Two of these hold the ends of a 0.4 mm sighting wire inside the zinc lid of a compass, which makes 240,000 a year. Each passes through a 1.5 mm hole in a wall 1.35 mm thick, whose last 0.25 mm widens to 2 mm at the outside, and one hole's mouth lies in a recess 0.25 mm deep; the wire is hooked round the part against the inner face, reaches 1.2 mm from its centre, and pulls sideways with up to 10 N. The fixing has to be permanent and non-magnetic, must not snag a pocket on the outside, and is set from there.

A screw would need a thread in 1.35 mm of zinc, so this is a small brass rivet, cold headed.

The shank is 1.5 mm and fills the hole. It is 1.75 mm long under the head: 1.35 mm of wall and 0.4 mm of wire, so the head traps the hook without crushing it. The head is 3 mm across and 0.6 mm high, and covers the hook's 1.2 mm reach with 0.3 mm to spare.

The tail is spread into the widened mouth of the hole and ends flush with it, which at the recessed hole is 0.25 mm below the surface. A cross punch does this and leaves two grooves 0.4 mm wide and 0.25 mm deep. The wire's 10 N over 1.77 mm² of shank is only 6 MPa in shear.

CAD program (FreeCAD, mm):

```python
"""Wire rivet."""

import math

import FreeCAD as App
import Part
from FreeCAD import Vector

PLAY = 0.2
LID_TOP = 27.75
CEILING = 26.4
WIRE_D = 0.4
RIVET_D, RIVET_END, RIVET_HEAD, RIVET_HEAD_H, RIVET_CONE = 1.5, 2, 3, 0.6, 0.25
LINE_W = 0.4


length = LID_TOP - CEILING + WIRE_D

arc_start = Vector(RIVET_HEAD / 2 - PLAY, 0, -RIVET_HEAD_H)
arc_end = Vector(RIVET_HEAD / 2, 0, PLAY - RIVET_HEAD_H)
arc_mid = Vector(
    RIVET_HEAD / 2 - PLAY + PLAY * math.sqrt(0.5),
    0,
    PLAY - RIVET_HEAD_H - PLAY * math.sqrt(0.5),
)
outline = Part.makePolygon([
    arc_end,
    Vector(RIVET_HEAD / 2, 0, 0),
    Vector(RIVET_D / 2, 0, 0),
    Vector(RIVET_D / 2, 0, length - RIVET_CONE),
    Vector(RIVET_END / 2, 0, length),
    Vector(0, 0, length),
    Vector(0, 0, -RIVET_HEAD_H),
    arc_start,
])
arc = Part.Arc(arc_start, arc_mid, arc_end).toShape()
profile = Part.Face(Part.Wire([arc] + outline.Edges))
rivet = profile.revolve(Vector(0, 0, 0), Vector(0, 0, 1), 360)

slot_l = RIVET_D - PLAY
slot = Part.makeBox(slot_l, LINE_W, RIVET_CONE, Vector(-slot_l / 2, -LINE_W / 2, length - RIVET_CONE))
cross = slot.fuse(slot.rotated(Vector(0, 0, 0), Vector(0, 0, 1), 90)).removeSplitter()

result = rivet.cut(cross)
Part.show(result)
```
